- Needed: 20,000 a year, four to a robot, for dry rooms.
- Job: holds the robot's top deck above its battery deck, and clamps the battery deck to the post beneath.
- Datum: the top face of the battery deck, which is 1.52 mm thick with a 3.4 mm hole on the post's axis. The axis is 4 mm from both deck edges.
- Below the deck: a 4.7 mm brass hexagon post with an M3 thread 7.5 mm deep.
- Above: the top deck, 1.52 mm thick, held by an M3 x 8 screw.
- The cells reach 19.8 mm above the datum. The top deck's underside may lie 35 mm above it at most.
- Load: 30 N along the axis when the robot is set down hard with 0.3 kg right above this post.
- Pupils fit it with a small spanner.

Hexagon bar gives the spanner its flats without milling, and free-cutting brass threads cleanly, so I turn the post from 4.7 mm brass hexagon like the post below. The length is 23 mm, 3.2 mm above the cells.

One piece can both clamp the lower deck and carry the upper one if it ends in a stud. The M3 stud is 6 mm long; after the 1.52 mm deck, 4.5 mm remains for the lower post's thread. At its root a relief 1.1 mm long and 2.3 mm thick lies wholly inside the deck, so the hexagon's face can pull down on the sheet.

The top screw reaches 6.5 mm in, so I tap 7.5 mm and drill 9.5 mm. The end face is 4.5 mm across and bears on a ring 0.55 mm wide round the deck's hole. That is 6.8 mm², or 4.4 MPa at 30 N.

CAD program (CadQuery, mm):

```python
"""Upper post."""

from math import cos, radians, tan
import cadquery as cq

PITCH = {2: 0.4, 2.5: 0.45, 3: 0.5, 4: 0.7}
DRILL_POINT = 118
POST_AF, POST_CHAMFER = 4.7, 0.35
SHORT_POST = 23
POST_STUD, POST_THREAD, POST_DRILL = 6, 7.5, 9.5
RELIEF_W = 1.1  # at the root of a stud


def revolved(points):
    """A closed (radius, z) outline, revolved about Z."""
    return cq.Workplane("XZ").polyline(points).close().revolve(360, (0, 0, 0), (0, 1, 0))


def point_length(d):
    return d / 2 / tan(radians(DRILL_POINT / 2))


def blind_thread(d, thread, drilled):
    """A tapped blind hole, going down from z = 0."""
    core = d - PITCH[d]
    return revolved([(0, 0), (d / 2, 0), (d / 2, -thread), (core / 2, -thread), (core / 2, -drilled),
                     (0, -drilled - point_length(core))])


def relief_d(d):
    return round(d - 1.4 * PITCH[d], 1)


POST_TAPPED = (3, POST_THREAD, POST_DRILL)
across_flats = POST_AF
length = SHORT_POST
tapped = POST_TAPPED
d, reach = (3, POST_STUD)

flat_r, corner_r = across_flats / 2, across_flats / 2 + 2 * POST_CHAMFER
envelope = revolved([(0, 0), (flat_r - 0.1, 0), (corner_r, corner_r - flat_r + 0.1), (corner_r, length - corner_r + flat_r - 0.1),
                     (flat_r - 0.1, length), (0, length)])
stud = revolved([(0, 0), (relief_d(d) / 2, 0), (relief_d(d) / 2, -RELIEF_W), (d / 2, -RELIEF_W), (d / 2, POST_CHAMFER - reach),
                 (d / 2 - POST_CHAMFER, -reach), (0, -reach)])

result = (
    cq.Workplane("XY")
    .polygon(6, across_flats / cos(radians(30)))
    .extrude(length)
    .intersect(envelope)
    .cut(blind_thread(*tapped).translate((0, 0, length)))
    .union(stud)
)
```
